On a bar clamp, this jaw slides freely, carries the screw, and locks by tipping. x runs from its work side toward the handle; y is up from its foot.

- Bar: 30 × 9 mm with R2 corners, centred at y = 29, toothed on top. The jaw rocks 1.3° on it under load.
- Toothed pin: 8.04 × 15.5 mm, across the bar at x = 24, y = 46.7, ending 5 mm past mid-plane. Pressed in from one side.
- Ball lock at x = 36, fitted from below: spring 5.6 mm wide, its top at y = 61; sleeve 8.07 × 7 mm, its mouth at y = 45.3.
- Screw: Tr16 × 4 at y = 164. A swivel hub backs onto the jaw's front, its 13 mm lip standing 2.3 mm proud.
- Handle: comes to x = 37 above y = 146.
- End stop: rivet heads 1.4 mm proud of the bar's sides.
- Thrust: 3 kN toward +x on the screw; 4.6 kN at most.
- 10,000 a year; dry workshop.

Tipping turns 3 kN at 135 mm into 18.8 kN at each end of the slot, over 21.5 mm. I use ductile iron 600-3, sand cast on its side and powder coated with the fits masked.

The slot is broached twice: once square, with 0.2 mm of play a side and 0.25 mm over the teeth, and once rocked by 1.3°. The second pass leaves a land 5 mm long at the work end that lies flat on the bar under load. It sees about 750 MPa at 3 kN and may bed in at 4.6 kN.

The arm is an I-section, 30 mm deep with 4 mm flanges and a 4.5 mm web, stressed to about 125 MPa just above the bar. The 24 mm long boss gives about five full turns of thread between its countersinks. Its front countersink clears the swivel's lip.

A lug overhangs the bar behind the slot, so the lock's bores can be drilled straight up from below. A raised arrow marks the ball. The pin's bore is blind. The foot has a notch 12 mm wide.

The part in CadQuery (millimetres):

```python
"""Sliding jaw."""

from math import cos, radians, sin, tan
import cadquery as cq

THROAT = 120
FOOT = 14  # the jaws reach this far past the rail's outer edge
RAIL_H = 30
RAIL_T = 9
RAIL_R = 2
TOOTH_PITCH = 1.5
RAIL_MID, RAIL_TOP = FOOT + RAIL_H / 2, FOOT + RAIL_H
AXIS = RAIL_TOP + THROAT
JAW_W, KNEE, WEB = 24, 120, 4.5
CAST_DRAFT, POCKET_DRAFT, RIB_DRAFT = 1, 6, 25
EDGE_R, BLEND_R, CORNER_R = 1.2, 1.5, 2.5
NARROWS_FROM = 100
POCKET_FOOT, FLANGE = 57, 4
RIB_W, RIB_H, RIB_PITCH = 5.5, 1.5, 10
PANEL_TOP, PANEL_CORNER, PANEL_DEPTH, PANEL_DRAFT = 46.5, 10, 1.5, 35
TOE_H = 1
FIXED_L = 31
SLIDER_L, NECK_L, NECK_Y, NECK_W = 30, 20, 155, 18
BOSS_D, BOSS_L, BEAD_D, BEAD_L = 24, 24, 25, 7
NOTCH_W, NOTCH_H, NOTCH_R = 12, 5, 3
LUG_L, LUG_W, LUG_FOOT, LUG_SHOULDER, LUG_TOP = 13, 12, 46, 62, 72
ARROW, ARROW_H = [(0, 0), (3.5, 4), (1.5, 4), (1.5, 10), (-1.5, 10), (-1.5, 4), (-3.5, 4)], 0.8
SLOT_PLAY, ROOF_PLAY = 0.2, 0.25  # a side, and over the teeth
ROCK, LAND = 1.3, 5  # under load the jaw rocks so far, and lies flat on a land at the work end of its slot's floor
BITE_X = 24
BITE_Y = 46.7
BITE_D = 8
BITE_DEPTH = 18.5
LOCK_X = BITE_X + 8 * TOOTH_PITCH
LOCK_BORE = 6.2
LOCK_DEPTH = 15
SLEEVE_D = 8
SLEEVE_SEAT = 7.5
THREAD_D = 16
NUT_MOUTH = 16.5


def rounded_polygon(points, radius):
    return cq.Sketch().polygon([*points, points[0]]).vertices().fillet(radius)


def meeting_edges(body, one, other):
    """The edges of a union along which its two parts meet."""
    def on_both(edge):
        middle = cq.Vertex.makeVertex(*edge.positionAt(0.5).toTuple())
        return all(part.val().distance(middle) < 1e-3 for part in (one, other))
    return body.edges().filter(on_both)


def half_arm(outline, narrow_y, narrow_w, pocket, panel):
    """One side of an I-section arm: narrowed toward its tip, with a ribbed pocket and a shallow panel."""
    top = JAW_W / 2
    pocket_mid = (pocket[0][0] + pocket[1][0]) / 2
    side_plane = cq.Workplane("XY", origin=(0, 0, top))
    hollow = (
        side_plane.placeSketch(rounded_polygon(pocket, CORNER_R))
        .extrude(WEB / 2 - top, taper=POCKET_DRAFT)
        .faces("<Z").edges().fillet(EDGE_R)
    )
    ribs = (
        cq.Workplane("XY", origin=(pocket_mid, KNEE, WEB / 2))
        .rarray(RIB_PITCH, 1, 2, 1)
        .rect(RIB_W, AXIS)
        .extrude(RIB_H, taper=RIB_DRAFT)
    )
    hollow = hollow.cut(ribs)

    arm = cq.Workplane("XY").polyline(outline).close().extrude(JAW_W, taper=CAST_DRAFT)
    # The side curves in toward the tip
    sag = top - narrow_w / 2
    radius = ((narrow_y - NARROWS_FROM) ** 2 + sag ** 2) / (2 * sag)
    end_y = NARROWS_FROM + radius * sin(radians(9))
    end_z = top - radius * (1 - cos(radians(9)))
    side = (
        cq.Workplane("YZ")
        .moveTo(0, top)
        .lineTo(NARROWS_FROM, top)
        .tangentArcPoint((end_y, end_z), relative=False)
        .lineTo(end_y, JAW_W)
        .lineTo(0, JAW_W)
        .close()
        .extrude(FIXED_L)
    )
    arm = (
        arm.cut(side)
        .edges()
        .filter(lambda e: e.Center().z > 1 and abs(e.Center().y - NARROWS_FROM) > 1)
        .fillet(EDGE_R)
    )
    # The pocket's rim is one tangent chain
    arm = (
        arm.cut(hollow)
        .edges(cq.selectors.NearestToPointSelector((pocket_mid, pocket[0][1], top)))
        .fillet(EDGE_R)
    )
    recess = (
        side_plane.placeSketch(rounded_polygon(panel, CORNER_R))
        .extrude(-PANEL_DEPTH, taper=PANEL_DRAFT)
    )
    # The panel's foot is cut back, so that the flanges stand out as toes
    left, right = panel[0][0], panel[1][0]
    foot = (
        side_plane.polyline([(left - TOE_H, -TOE_H), (right + TOE_H, -TOE_H),
                             (right - TOE_H, TOE_H), (left + TOE_H, TOE_H)])
        .close()
        .extrude(-top, taper=CAST_DRAFT)
    )
    return arm.cut(recess).cut(foot)


def sliding_jaw_casting():
    back, pocket_top = SLIDER_L - FLANGE, NECK_Y - FLANGE
    outline = [(0, 0), (SLIDER_L, 0), (SLIDER_L, KNEE), (NECK_L - 1, NECK_Y + FLANGE), (0, NECK_Y + FLANGE)]
    pocket = [(FLANGE, POCKET_FOOT), (back, POCKET_FOOT), (back, KNEE), (NECK_L - 3, pocket_top), (FLANGE, pocket_top)]
    panel = [(FLANGE, -FOOT), (back, -FOOT), (back, PANEL_TOP),
             (FLANGE + PANEL_CORNER, PANEL_TOP), (FLANGE, PANEL_TOP - PANEL_CORNER)]

    end = SLIDER_L + LUG_L
    plan = (
        cq.Sketch()
        .polygon([(back + 1, LUG_FOOT), (end, LUG_FOOT), (end, LUG_SHOULDER), (back + 1, LUG_TOP), (back + 1, LUG_FOOT)])
        .vertices(">X")
        .fillet(2)
    )
    lug = (
        cq.Workplane("XY")
        .placeSketch(plan)
        .extrude(LUG_W / 2, taper=CAST_DRAFT)
        .faces(">Z").edges().fillet(EDGE_R)
    )
    # A raised arrow points at the lock ball
    arrow = (
        cq.Workplane("XY", origin=(LOCK_X, LUG_FOOT + 2, LUG_W / 2))
        .polyline(ARROW)
        .close()
        .extrude(ARROW_H, taper=POCKET_DRAFT)
    )
    lug = lug.union(arrow)

    arm = half_arm(outline, NECK_Y, NECK_W, pocket, panel)
    jaw = (
        meeting_edges(arm.union(lug), arm, lug)
        .filter(lambda e: e.Center().z > 1)
        .fillet(BLEND_R)
        .mirror("XY", union=True)
    )
    # Boss, with a bead round its handle end
    lean = BOSS_D / 2 * tan(radians(2 * CAST_DRAFT))
    profile = (
        cq.Sketch()
        .arc((BOSS_L - BEAD_L, BOSS_D / 2), (BOSS_L - BEAD_L / 2, BEAD_D / 2), (BOSS_L - lean, BOSS_D / 2))
        .segment((BOSS_L, 0))
        .segment((-lean, 0))
        .segment((0, BOSS_D / 2))
        .close()
        .assemble()
        .vertices(">Y")
        .fillet(EDGE_R)
    )
    boss = (
        cq.Workplane("XY", origin=(0, AXIS, 0))
        .placeSketch(profile)
        .revolve(360, (0, 0, 0), (1, 0, 0))
    )
    return meeting_edges(jaw.union(boss), jaw, boss).fillet(BLEND_R)


# Notch between the feet
notch = (
    cq.Workplane("XY")
    .box(SLIDER_L, 2 * NOTCH_H, NOTCH_W, centered=(False, True, True))
    .edges("|X").fillet(NOTCH_R)
)

# The slot has room for the rail as the jaw slides, and as it is rocked
slot = (
    cq.Workplane("XY")
    .box(SLIDER_L + LUG_L, RAIL_H + ROOF_PLAY, RAIL_T + 2 * SLOT_PLAY, centered=(False, True, True))
    .edges("|X").fillet(RAIL_R)
    .translate((-1, RAIL_MID + ROOF_PLAY / 2, 0))
)
rocked_slot = slot.rotate((LAND, FOOT, 0), (LAND, FOOT, 1), ROCK)

# Blind bore for the biting pin, from the far side
bite_bore = (
    cq.Workplane("XY", origin=(BITE_X, BITE_Y, -JAW_W / 2))
    .circle(BITE_D / 2)
    .extrude(BITE_DEPTH)
)

# Nut, tapped Tr16 x 4; the front countersink clears the swivel's lip
sink = (NUT_MOUTH - THREAD_D) / 2
nut = (
    cq.Workplane("XY", origin=(0, AXIS, 0))
    .polyline([(-1, 0), (-1, NUT_MOUTH / 2), (0, NUT_MOUTH / 2), (sink, THREAD_D / 2),
               (BOSS_L - sink, THREAD_D / 2), (BOSS_L, NUT_MOUTH / 2), (BOSS_L + 1, NUT_MOUTH / 2), (BOSS_L + 1, 0)])
    .close()
    .revolve(360, (0, 0, 0), (1, 0, 0))
)

# Bore for the lock's spring, counterbored for its sleeve
seat_end = SLEEVE_SEAT + (SLEEVE_D - LOCK_BORE) / 2 / tan(radians(118 / 2))
lock_bore = (
    cq.Workplane("XY", origin=(LOCK_X, LUG_FOOT, 0))
    .polyline([(0, 0), (SLEEVE_D / 2, 0), (SLEEVE_D / 2, SLEEVE_SEAT), (LOCK_BORE / 2, seat_end),
               (LOCK_BORE / 2, LOCK_DEPTH), (0, LOCK_DEPTH)])
    .close()
    .revolve(360, (0, 0, 0), (0, 1, 0))
)

result = (
    sliding_jaw_casting()
    .cut(notch)
    .cut(slot)
    .cut(rocked_slot)
    .cut(bite_bore)
    .cut(nut)
    .cut(lock_bore)
)
```
